In a hub-motor wheel, a ball bearing 17 × 35 × 10 mm is pressed into the turning drum, its face level with a boss 53 mm across; something must keep its outer ring in when the wheel skids sideways with up to 200 N. The bearing's axis and that face are the datum. Three M3 screws on a 46 mm circle enter the boss, and they also clamp a 0.5 mm ring spring that carries a magnetic brake's armature. Between the screws, on the same circle, the spring has three rivet heads, 5 mm across and 1 mm high, that face the boss. A fixed spacer 22 mm across runs through the middle, and fixed parts begin at 32 mm radius. The space is sealed and warm. 600 a year.

A flat ring can do both jobs: hold the bearing and give the spring a level seat. It is laser-cut from 304 stainless and tumbled, so no burr lifts the spring. Being almost non-magnetic, 304 doesn't draw the brake's field away from the armature.

- The bore is 31 mm. It laps the 35 mm outer ring by 2 mm all round, and leaves 4.5 mm to the spacer, which doesn't turn with it.
- The outside is 56 mm, so it covers the boss and stays 4 mm inside the fixed parts.
- It is 1.5 mm thick, more than the rivet heads are high. They sink into three 6 mm holes and never touch the boss.
- Three 3.4 mm holes pass the screws, which clamp spring, plate and drum together.

CAD program (build123d, mm):

```python
"""Bearing plate."""

import math
from functools import cache
from typing import NamedTuple
from build123d import *

BRAKE_BOLTS = 46
BEARING_PLATE = (31, 56, 58.5, 60)


def cos(angle):
    return math.cos(math.radians(angle))


def sin(angle):
    return math.sin(math.radians(angle))


def tan(angle):
    return math.tan(math.radians(angle))


def circle_of(d, count, start=0):
    return [(d / 2 * cos(start + 360 * k / count), d / 2 * sin(start + 360 * k / count)) for k in range(count)]


def outline(corners):
    """A sketch from its corners, each sharp, rounded or chamfered."""
    turn = sum(a[0] * b[1] - a[1] * b[0] for a, b in zip(corners, corners[1:] + corners[:1]))
    with BuildSketch(mode=Mode.PRIVATE) as sketch:
        Polygon(*[c[:2] for c in corners[::1 if turn > 0 else -1]], align=None)
        for x, y, *size in corners:
            if size and size[0]:
                (fillet if size[0] > 0 else chamfer)(sketch.vertices().sort_by_distance((x, y, 0))[0], abs(size[0]))
    return sketch.sketch


def half_section(corners):
    """A turned piece's (radius, z) section, ready to revolve about z."""
    return Plane.XZ * outline(corners)


def top(z):
    return Plane.XY.offset(z)


def on(plane, points, flip=False):
    """Places on a plane, their z along its normal or, flipped, against it."""
    return [plane.location * Pos(*p) * Rot(180 * flip, 0, 0) for p in points]


CLEARANCE = {2.5: 2.9, 3: 3.4, 4: 4.5, 5: 5.5, 6: 6.6}


class Drilling(NamedTuple):
    """A hole that enters against the z of its place."""
    at: Location
    d: float
    depth: float
    blind: bool = False
    pitch: float = 0
    sink: float = 0
    counterbore: tuple = ()
    reamed: bool = False

    @property
    def core(self):
        return round(round((self.d - self.pitch) * 20) / 20, 2)

    @property
    def drilled(self):
        return self.depth + 3 * self.pitch * self.blind


def plain(places, d, depth, **more):
    return [Drilling(at, d, depth, **more) for at in places]


def passing(places, d, depth, **more):
    return plain(places, CLEARANCE[d], depth, **more)


@cache
def drill_shape(d, depth, blind, core, drilled, sink, counterbore):
    mouth = [(d / 2, 0)]
    if sink:
        mouth = [(sink / 2, 0), (d / 2, (d - sink) / 2)]
    if counterbore:
        mouth = [(counterbore[0] / 2, 0), (counterbore[0] / 2, -counterbore[1]), (d / 2, -counterbore[1])]
    pilot = [(core / 2, -depth), (core / 2, -drilled)] if drilled > depth else []
    with BuildPart(mode=Mode.PRIVATE) as cutter:
        revolve(half_section([(0, 0), *mouth, (d / 2, -depth), *pilot, (0, -drilled - blind * core / 2 / tan(70))]), Axis.Z)
    return cutter.part


def drill(holes):
    add([h.at * drill_shape(h.d, h.depth, h.blind, h.core, h.drilled, h.sink, h.counterbore) for h in holes], mode=Mode.SUBTRACT)


def ring(bore, outside, z0, z1, edge=0):
    return [(bore / 2, z0, -edge * bool(bore)), (outside / 2, z0, -edge), (outside / 2, z1, -edge), (bore / 2, z1, -edge * bool(bore))]


BRAKE_SCREWS, ARMATURE_SCREWS, ARMATURE_RIVETS = (circle_of(BRAKE_BOLTS, 3, start) for start in (120, 60, 0))


@cache
def make_bearing_plate():
    """Shuts the locating bearing's outer ring in the drum, and backs the brake's spring"""
    t = BEARING_PLATE[3] - BEARING_PLATE[2]
    with BuildPart() as plate:
        revolve(half_section(ring(*BEARING_PLATE[:2], 0, t)), Axis.Z)
        drill(passing(on(top(t), ARMATURE_SCREWS), 3, t) + plain(on(top(t), ARMATURE_RIVETS), 6, t))
    return plate.part


result = make_bearing_plate()
```
